- Job: hold a flexible blade that sweeps golf balls out of a drive wheel's path.
- Datum: a point on the outer face of the robot's side plate, 80 mm above the ground and 345 mm ahead of the axle.
- Side plate: two M6 threads, 19 and 72 mm ahead of the datum, at its height.
- Blade: 10 mm thick, 82 mm high, lying on the guard's front face. That face runs outward and back at 44° to the plate.
- Blade screws: M6, 26 and 54 mm from the datum along the face. The blade ends at 166 mm.
- An obstacle may press with 100 N on the blade's end.
- One guard on each side of the robot, 600 a year in all. Wet grass, mud.

The job is a short arm at a fixed angle, which is one fold in a strip of sheet. It is laser-cut from 5 mm aluminium, 40 mm high, with one leg of 84 mm on the plate and one of 70 mm behind the blade. The blade stands free beyond that, so it can bend where the metal could not.

When an obstacle presses from the front, the fold bears on the side plate, and the weakest section is at the first blade screw, where an 8.7 mm hole for a pressed-in nut leaves 31 mm of height. With 100 N at the blade's end the stress is 100 × 140 / (31.3 × 5² / 6) = 107 MPa, against a yield of about 190 MPa.

When the robot backs up and an obstacle presses from behind, the fold lifts off the plate, and the section at the first plate screw is the weakest. Its 6.6 mm hole leaves 33.4 mm of height, and the lever along the blade grows to 178 mm. The stress is 100 × 178 / (33.4 × 5² / 6) = 128 MPa, which the sheet also bears.

All holes lie on the middle line. Turned over, the same piece serves the other side, so left and right need only one drawing.

The model, in CadQuery:

```python
"""Wheel guard. The carrier of a guard blade, level with the side plate's lower edge; turned over, it serves the other side."""

from math import cos, radians, sin, tan
import cadquery as cq

M6_HOLE = 6.6
CLINCH_HOLE = 8.7
PLOUGH_T = 5
GUARD_ANGLE = 46
GUARD_LEGS, GUARD_HIGH, GUARD_HOLES, GUARD_BOLTS = (70, 84), 40, (-19, -72), (26, 54)
BEND_RADIUS = PLOUGH_T + 1

c, s = cos(radians(GUARD_ANGLE)), sin(radians(GUARD_ANGLE))
tip = (GUARD_LEGS[0] * c, GUARD_LEGS[0] * s)
inner_bend = (PLOUGH_T, -PLOUGH_T * tan(radians((90 - GUARD_ANGLE) / 2)))
GUARD_FACE = cq.Plane(origin=(0, 0, 0), xDir=(c, s, 0), normal=(s, -c, 0))  # along the leg of the carrier that the blade lies on

# the folded sheet
part = (
    cq.Workplane("XY")
    .polyline([
        tip,
        (0, 0),
        (0, -GUARD_LEGS[1]),
        (PLOUGH_T, -GUARD_LEGS[1]),
        inner_bend,
        (tip[0] + PLOUGH_T * s, tip[1] - PLOUGH_T * c),
    ])
    .close()
    .extrude(GUARD_HIGH / 2, both=True)
)
part = part.edges(cq.selectors.NearestToPointSelector((0, 0, 0))).fillet(BEND_RADIUS + PLOUGH_T)
part = part.edges(cq.selectors.NearestToPointSelector((*inner_bend, 0))).fillet(BEND_RADIUS)

# the outside corners of the folded blank
part = part.edges().filter(lambda e: e.geomType() == "LINE" and abs(e.Length() - PLOUGH_T) < 1e-4).fillet(4)

# screws into the side plate
part = part.cut(
    cq.Workplane("YZ", origin=(-1, 0, 0))
    .pushPoints([(y, 0) for y in GUARD_HOLES])
    .circle(M6_HOLE / 2)
    .extrude(PLOUGH_T + 2)
)

# clinch nuts for the guard blade
part = part.cut(
    cq.Workplane(GUARD_FACE)
    .workplane(offset=-1)
    .pushPoints([(x, 0) for x in GUARD_BOLTS])
    .circle(CLINCH_HOLE / 2)
    .extrude(PLOUGH_T + 2)
)

result = part
```
